Closes the rear of a 63 mm pneumatic cylinder and houses its end cushion. Datum: mounting face and bore axis; depths run toward the barrel.
- Barrel: face at 40.5, bore 63, sealed by a 60.5 x 1.5 O-ring at least 2.5 inside.
- Four screws on a 56.5 square: heads 12 x 26, ending 0.5 below the mounting face; M8 shanks.
- Centring boss 45 d11, 4 high.
- Top face 37.5 from the axis: G3/8 port at depth 27.5, 6.25 off centre; throttle needle at 18.5, 12.75 to the other side, M6x0.75, with a 3 mm seat 26.2 down, under an M9x0.75 ring.
- Piston: flat face stops at 55.5; its rim, 48 inside, reaches 48. A 25 mm sleeve reaches 26.5, a 16 mm screw head 14.
- Floating seal 31.8 x 6, with 1 mm of lift, under a 2 mm buffer that snaps over a 43 mm collar.
- 15 bar, 4,000 N, -20 to +80 °C; 20,000 yearly.

The metal round port and needle is thick, and a pressure die casting would tend to trap gas there, which drilling then opens. So I cast the cap in A356 in a gravity die, with 0.65° of draft outside, and turn the fits.

A hub reaches into the piston's hollow, up to 53.5 mm, which leaves 2 mm for the buffer. Its open seat, 33 mm across and 7 mm deep, gives the 6 mm seal its lift and a way for air round it. Behind it a cored pocket, 28.5 mm at the mouth, clears sleeve and screw head and stops 2 mm from the mounting face. With the boss, 6 mm of metal closes the end.

The O-ring groove has a 60.6 mm floor, so the 1.5 mm cord is squeezed to 1.2 mm. A 3.5 mm bypass runs from the barrel side to the needle and leans 10° to come out beside the hub. Three lightening pockets lie round the hub, and none on the top side, where the bypass is. 14 mm of metal remains under each screw head.

The part in build123d (millimetres):

```python
"""Rear cap."""

from math import atan2, cos, degrees, radians, sqrt, tan
from build123d import *

BORE = 63
STROKE = 200
SQUARE = 75
SCREW_SQUARE = 56.5
BODY_L = 121 + STROKE
BOSS_D = 45
BOSS_FIT = 0.15  # centring boss d11
BOSS_H = 4
CAP_L = 40.5
CAP_DRAFT = 0.65
CAP_ROUND_D = 69
CAP_LOBE_W = 17.6
CAP_NOTCH_R = 1.2
CAP_CORNER_R = 1.5
CAP_EDGE_R = 0.5
PAD_W = 53
PAD_FROM = 12.5
PAD_TAPER = 0.5
PAD_R = 1.5
REAR_RELIEF_D = (46, 49.2)  # shallow groove round the boss
RELIEF_DEPTH = 0.6
RELIEF_FLAT = 0.3
BOSS_CHAMFER = 0.5
COUNTERBORE_D = 13.5
SCREW_SUNK = 0.5
SCREW_HOLE_D = 8.5
SPIGOT_L = 6
SPIGOT_FIT = 0.1
SPIGOT_LEAD = 0.5
SPIGOT_GROOVE_D = 60.6
SPIGOT_GROOVE_W = 2
HUB_D = 43  # holds the cushion seal and carries the buffer
HUB_COLLAR_L = 2
HUB_NECK_D = 41.4
HUB_LEAD = 0.6
POCKET_D = 28.5  # takes the cushion sleeve
POCKET_R = 2
REAR_POCKET_FLOOR = 2
CORE_DRAFT = 2
CORING_D = (47, 56)  # three lightening pockets round the hub
CORING_ANGLES = (180, 270, 0)
CORING_SPAN = 56
CORING_DEPTH = 12
CORING_R = 2
CORING_FLOOR_R = 1.2
CUSHION_SEAT_D = 33  # open seat, in which the cushion seal floats
CUSHION_SEAT_L = 7
LEAD = 0.5  # lead-in of bores and seats
SMALL_LEAD = 0.3
PORT_X = -6.25
PORT_AT = 27.5
PORT_MOUTH_D = 17
PORT_THREAD = 16.66
PORT_DEPTH = 12
PORT_CORE = 15
PORT_CORE_DEPTH = 15
PORT_DUCT_D = 12
NEEDLE_X = 12.75
NEEDLE_AT = 18.5
RETAINER_THREAD = 9  # M9 x 0.75 ring over the needle
RETAINER_THREAD_L = 3.5
RETAINER_CORE = 8.2
RETAINER_CORE_DEPTH = 6.2
NEEDLE_BORE_D = 7
NEEDLE_BORE_DEPTH = 13.8
NEEDLE_THREAD = 6  # M6 x 0.75
NEEDLE_PITCH = 0.75
TAP_LEAD = 3  # pitches that a tap runs past the last full thread
CHAMBER_D = 5.2
SEAT_DEPTH = 26.2
SEAT_D = 3
SEAT_HOLE_DEPTH = 34.5
BYPASS_D = 3.5
BYPASS_DEPTH = 24.2
BYPASS_LEAN = 10  # leans away from the bore's axis, to come out beside the hub
NEEDLE_TURNS = 3  # from flush with the pad down to the seat
NEEDLE_HEAD_L = 4
NEEDLE_RELIEF_W = 1.5
NEEDLE_THREAD_L = 5.5
BARREL_LEAD = (1, 2.5)  # across and along, for the seals
HEAD_L = 26
WEB_T = 10
BUFFER_T = 2
TOP = SQUARE / 2
SCREW_SEAT = SCREW_SUNK + HEAD_L
SPIGOT_END = CAP_L + SPIGOT_L
PISTON_AT = (BODY_L - STROKE) / 2
WEB_REAR = PISTON_AT - WEB_T / 2
HUB_END = WEB_REAR - BUFFER_T
CUSHION_FLOOR = HUB_END - CUSHION_SEAT_L
SPIGOT_GROOVE_AT = BARREL_LEAD[1]
RETAINER_T = RETAINER_CORE_DEPTH + (RETAINER_CORE - NEEDLE_BORE_D) / 2
RETAINER_THREAD_DEPTH = RETAINER_THREAD_L + 2 * NEEDLE_PITCH
BYPASS_L = (SPIGOT_END - NEEDLE_AT) / cos(radians(BYPASS_LEAN))
NEEDLE_TRAVEL = NEEDLE_TURNS * NEEDLE_PITCH
NEEDLE_HEAD_END = RETAINER_T + NEEDLE_HEAD_L
NEEDLE_THREAD_FROM = NEEDLE_HEAD_END + NEEDLE_RELIEF_W
NEEDLE_THREAD_DEPTH = NEEDLE_THREAD_FROM + NEEDLE_THREAD_L - LEAD + NEEDLE_TRAVEL + TAP_LEAD * NEEDLE_PITCH
SCREWS = [(x * SCREW_SQUARE / 2, y * SCREW_SQUARE / 2) for x, y in ((1, 1), (-1, 1), (-1, -1), (1, -1))]
UP = (Align.CENTER, Align.CENTER, Align.MIN)
DOWN = (Align.CENTER, Align.CENTER, Align.MAX)


def slope(angle):
    return tan(radians(angle))


def point_length(d):
    """Length of a 118 degree drill's point."""
    return d / 2 * slope(31)


def half_section(points, rounds=()):
    """A section to revolve about Z, through (radius, z) points; rounds are (point number, radius)."""
    with BuildSketch(Plane.XZ, mode=Mode.PRIVATE) as section:
        with BuildLine():
            Polyline(*points, close=True)
        make_face()
        for k, radius in rounds:
            fillet(section.vertices().sort_by_distance((*points[k], 0))[0], radius)
    return section.sketch


def ring_section(inner_d, outer_d, start, length):
    return half_section([(inner_d / 2, start), (outer_d / 2, start), (outer_d / 2, start + length), (inner_d / 2, start + length)])


def mouth_section(d, z, lead, way=1):
    """The 45 degree lead-in of a hole that starts at z and runs that way."""
    return half_section([(0, z), (d / 2 + lead, z), (d / 2, z + way * lead), (0, z + way * lead)])


def corners_at(sketch, radius):
    return sketch.vertices().filter_by(lambda v: abs(sqrt(v.X**2 + v.Y**2) - radius) < 0.01)


def pad_plane(x, at):
    return Plane((x, TOP, at), x_dir=(1, 0, 0), z_dir=(0, 1, 0))


def bypass_place():
    """Where the bypass meets the needle's axis; its Z runs toward the barrel."""
    y = TOP - BYPASS_DEPTH
    return Pos(NEEDLE_X, y, NEEDLE_AT) * Rot(0, 0, degrees(atan2(y, NEEDLE_X))) * Rot(0, BYPASS_LEAN, 0)


def cap_outline():
    """The cap where it meets the barrel: a round body, four lobes, and the top filled flat."""
    flank = CAP_LOBE_W / sqrt(2)
    with BuildSketch(Plane.XY.offset(CAP_L), mode=Mode.PRIVATE) as outline:
        for turn in (45, -45):
            Rectangle(2 * SQUARE, CAP_LOBE_W, rotation=turn)
        Polygon((0, 0), (TOP, TOP), (-TOP, TOP), align=None)
        Circle(CAP_ROUND_D / 2)
        RectangleRounded(SQUARE, SQUARE, (SQUARE - SCREW_SQUARE) / 2, mode=Mode.INTERSECT)
        fillet(corners_at(outline, CAP_ROUND_D / 2), CAP_NOTCH_R)
        fillet(corners_at(outline, sqrt(TOP**2 + (TOP - flank) ** 2)), CAP_CORNER_R)
    return outline.sketch


def pad_outline():
    """The level pad for port and needle, seen from above."""
    with BuildSketch(pad_plane(0, CAP_L), mode=Mode.PRIVATE) as outline:
        narrow = PAD_W / 2 - PAD_TAPER
        Polygon((-PAD_W / 2, 0), (PAD_W / 2, 0), (narrow, CAP_L - PAD_FROM), (-narrow, CAP_L - PAD_FROM), align=None)
        fillet(outline.vertices().group_by(Axis.Y)[-1], PAD_R)
    return outline.sketch


def pocket_section(floor):
    """The cored pocket behind the cushion seal."""
    narrow = POCKET_D / 2 - (CUSHION_FLOOR - floor) * slope(CORE_DRAFT)
    return half_section([(0, floor), (narrow, floor), (POCKET_D / 2, CUSHION_FLOOR), (0, CUSHION_FLOOR)], [(1, POCKET_R)])


def relief_section(diameters):
    inner, outer = (d / 2 for d in diameters)
    return half_section([(inner, 0), (outer, 0), (inner + 2 * RELIEF_FLAT, RELIEF_DEPTH), (inner + RELIEF_FLAT, RELIEF_DEPTH)])


def coring(above=0):
    """The room of one pocket between hub and spigot, carried on so far above the spigot's end."""
    with BuildPart(mode=Mode.PRIVATE) as pocket:
        with BuildSketch(Plane.XY.offset(SPIGOT_END + above)) as outline:
            with BuildLine():
                outer, inner = (CenterArc((0, 0), d / 2, -CORING_SPAN / 2, CORING_SPAN) for d in CORING_D[::-1])
                for k in (0, 1):
                    Line(outer @ k, inner @ k)
            make_face()
            fillet(outline.vertices(), CORING_R)
        extrude(amount=CORING_DEPTH + above, dir=(0, 0, -1))
        draft(pocket.faces() - pocket.faces().filter_by(Plane.XY), Plane.XY.offset(SPIGOT_END), -CORE_DRAFT)
        fillet(pocket.faces().sort_by(Axis.Z)[0].edges(), CORING_FLOOR_R)
    return pocket.part


def needle_bore():
    """The room of a throttle, from the pad down: thread and cone seat of the retainer, seal bore, thread, chamber and needle seat."""
    steps = [(RETAINER_THREAD, 0, RETAINER_THREAD_DEPTH), (RETAINER_CORE, RETAINER_THREAD_DEPTH, RETAINER_CORE_DEPTH),
             (NEEDLE_BORE_D, RETAINER_T, NEEDLE_BORE_DEPTH), (NEEDLE_THREAD, NEEDLE_BORE_DEPTH, NEEDLE_THREAD_DEPTH),
             (CHAMBER_D, NEEDLE_THREAD_DEPTH, SEAT_DEPTH), (SEAT_D, SEAT_DEPTH, SEAT_HOLE_DEPTH)]
    with BuildPart(mode=Mode.PRIVATE) as bore:
        revolve(half_section([(0, 0), *[(d / 2, -depth) for d, *span in steps for depth in span], (0, -SEAT_HOLE_DEPTH - point_length(SEAT_D))]))
    return bore.part


def cap_body():
    """The drafted outside."""
    with BuildPart(mode=Mode.PRIVATE) as body:
        extrude(cap_outline(), amount=CAP_L, dir=(0, 0, -1))
        draft(body.faces() - body.faces().filter_by(Plane.XY), Plane.XY.offset(CAP_L), -CAP_DRAFT)
        fillet(body.faces().sort_by(Axis.Z)[0].edges(), CAP_EDGE_R)
    return body.part


def cap_blank(pocket_floor, relief_d):
    """The cap without its centring boss."""
    spigot, hub, neck = (BORE - SPIGOT_FIT) / 2, HUB_D / 2, HUB_NECK_D / 2
    with BuildPart(mode=Mode.PRIVATE) as cap:
        add(cap_body())
        extrude(pad_outline(), amount=-1)
        revolve(relief_section(relief_d), mode=Mode.SUBTRACT)
        # Spigot with its O-ring groove, and the hub with the collar that the buffer snaps over
        revolve(half_section([(0, CAP_L), (spigot, CAP_L), (spigot, SPIGOT_END - SPIGOT_LEAD), (spigot - SPIGOT_LEAD / 2, SPIGOT_END),
                              (neck, SPIGOT_END), (neck, HUB_END - HUB_COLLAR_L), (hub, HUB_END - HUB_COLLAR_L), (hub, HUB_END - HUB_LEAD),
                              (hub - HUB_LEAD, HUB_END), (0, HUB_END)]))
        revolve(ring_section(SPIGOT_GROOVE_D, BORE, CAP_L + SPIGOT_GROOVE_AT, SPIGOT_GROOVE_W), mode=Mode.SUBTRACT)
        with Locations(*[Rot(0, 0, turn) for turn in CORING_ANGLES]):
            add(coring(), mode=Mode.SUBTRACT)
        # Cushion pocket and the seat of its seal
        revolve(pocket_section(pocket_floor), mode=Mode.SUBTRACT)
        with Locations((0, 0, HUB_END)):
            Cylinder(CUSHION_SEAT_D / 2, CUSHION_SEAT_L, align=DOWN, mode=Mode.SUBTRACT)
        revolve(mouth_section(CUSHION_SEAT_D, HUB_END, SMALL_LEAD, -1), mode=Mode.SUBTRACT)
        # Screw holes
        with Locations(*SCREWS):
            Cylinder(COUNTERBORE_D / 2, SCREW_SEAT, align=UP, mode=Mode.SUBTRACT)
            Cylinder(SCREW_HOLE_D / 2, CAP_L, align=UP, mode=Mode.SUBTRACT)
        # Port G3/8
        with Locations(pad_plane(PORT_X, PORT_AT)):
            for d, depth in ((PORT_THREAD, PORT_DEPTH), (PORT_CORE, PORT_CORE_DEPTH), (PORT_DUCT_D, TOP)):
                Cylinder(d / 2, depth, align=DOWN, mode=Mode.SUBTRACT)
            Cone(PORT_CORE / 2, PORT_MOUTH_D / 2, (PORT_MOUTH_D - PORT_CORE) / 2, align=DOWN, mode=Mode.SUBTRACT)
        # Needle bore; its seat opens into the pocket
        with Locations(pad_plane(NEEDLE_X, NEEDLE_AT)):
            add(needle_bore(), mode=Mode.SUBTRACT)
        # Bypass from the cushion room to the needle
        with Locations(bypass_place()):
            Cylinder(BYPASS_D / 2, BYPASS_L + LEAD, align=UP, mode=Mode.SUBTRACT)
    return cap.part


boss = (BOSS_D - BOSS_FIT) / 2
with BuildPart() as cap:
    add(cap_blank(REAR_POCKET_FLOOR, REAR_RELIEF_D))
    revolve(half_section([(0, 0), (boss, 0), (boss, BOSS_CHAMFER - BOSS_H), (boss - BOSS_CHAMFER, -BOSS_H), (0, -BOSS_H)]))

result = cap.part
```
